Inside the hub of a small robot, a hollow shaft has to turn a drum and carry a toothed pulley at each end, with a second shaft running through it. Measured from the shaft's lower end, the drum's web has its top face at 73.5 mm, is 6 mm thick and has a 48 mm bore, with four M3 threads on a 58 mm circle. The upper pulley seats at 100.5 mm. Both pulleys have pilots 34 mm in diameter and 8 mm long, and four M3 clearance holes on a 41 mm circle, 45 degrees round from the drum's threads. A fixed ring with a 50 mm bore surrounds the shaft below the web. The lower pulley brings up to 2 N m, and the pulleys hold the inner shaft's bearings, so their pilots must run true to each other.

Torque decides nothing here: 2 N m in a 48 x 34 mm tube gives a shear stress of about 0.1 MPa. The joints set the sizes.

The bore is 34 mm right through, so both pulley pilots centre in the same diameter. The outside is 48 mm, which fits the drum's web and clears the fixed ring by 1 mm. That leaves a 7 mm wall with M3 threads in its middle and 2 mm of metal either side of them. I choose 7075 for these threads in a thin wall; it is also lighter than steel on a part that swings.

A flange 66 mm in diameter and 4 mm thick rests on the web and takes four M3 screws. The threads in the ends are 6.5 mm deep. The lower pulley's four screws share 2 / 0.0205 = 98 N, about 24 N each, which friction carries. The shaft is turned from tube, drilled, tapped and anodised.

The model, in FreeCAD:

```python
"""Swing shaft."""

import math
import FreeCAD as App
import Part
from FreeCAD import Vector


def polar(r, angle, at=(0, 0)):
    return (at[0] + r * math.cos(math.radians(angle)), at[1] + r * math.sin(math.radians(angle)))


def circle_of(r, count, start=0, at=(0, 0)):
    return [polar(r, start + 360 * k / count, at) for k in range(count)]


PITCH = {2: 0.4, 2.5: 0.45, 3: 0.5, 4: 0.7, 5: 0.8}  # ISO coarse threads
CLEAR = {2: 2.4, 2.5: 2.9, 3: 3.4, 4: 4.5, 5: 5.5}  # clearance holes
FIT = 0.04
LEAD = 0.5  # lead-in chamfers
DRUM_WEB = (131, 137)
TUBE_R, TUBE_Z, TUBE_FLANGE = (17, 24), (63.5, 164), (33, 4)  # swing shaft
TUBE_SCREWS, PULLEY_SCREWS = circle_of(29, 4, 45), circle_of(20.5, 4)


def top(points, z):
    """Places on a face that looks up; bottom likewise, on one that looks down. Their direction points out of the face."""
    return [(Vector(x, y, z), Vector(0, 0, 1)) for x, y in points]


def bottom(points, z):
    return [(Vector(x, y, z), Vector(0, 0, -1)) for x, y in points]


def drill(shape, places, d, depth):
    return shape.cut([Part.makeCylinder(d / 2, depth, point, out * -1) for point, out in places])


def blind_tap(shape, places, d, depth):
    shape = drill(shape, places, d, depth)
    return drill(shape, places, d - PITCH[d], depth + 2 * PITCH[d])


def chamfered(points):
    """An outline's points; a third number chamfers that corner."""
    out = []
    for a, p, b in zip(points[-1:] + points, points, points[1:] + points[:1]):
        if len(p) == 2:
            out.append(p)
        else:
            out += [tuple(p[i] + (q[i] - p[i]) * p[2] / math.dist(p[:2], q[:2]) for i in (0, 1)) for q in (a, b)]
    return out


def half_section(points):
    """The face to revolve about z, from (r, z) points."""
    corners = [Vector(r, 0, z) for r, z in chamfered(points)]
    return Part.Face(Part.makePolygon(corners + corners[:1]))


def heights(points, z0):
    """A section given at the product's heights, about an origin at z0."""
    return [(p[0], p[1] - z0, *p[2:]) for p in points]


TUBE_SEAT = DRUM_WEB[1]
SWING_SHAFT = heights([(TUBE_R[0], TUBE_Z[0], LEAD), (TUBE_R[1] - FIT / 2, TUBE_Z[0], LEAD), (TUBE_R[1] - FIT / 2, TUBE_SEAT), (TUBE_FLANGE[0], TUBE_SEAT, LEAD), (TUBE_FLANGE[0], TUBE_SEAT + TUBE_FLANGE[1], LEAD),
                       (TUBE_R[1], TUBE_SEAT + TUBE_FLANGE[1]), (TUBE_R[1], TUBE_Z[1], LEAD), (TUBE_R[0], TUBE_Z[1], LEAD)], TUBE_Z[0])

shaft = half_section(SWING_SHAFT).revolve(Vector(0, 0, 0), Vector(0, 0, 1), 360)
shaft = drill(shaft, top(TUBE_SCREWS, TUBE_SEAT + TUBE_FLANGE[1] - TUBE_Z[0]), CLEAR[3], TUBE_FLANGE[1])
shaft = blind_tap(shaft, bottom(PULLEY_SCREWS, 0) + top(PULLEY_SCREWS, TUBE_Z[1] - TUBE_Z[0]), 3, 6.5)

result = shaft
Part.show(result)
```
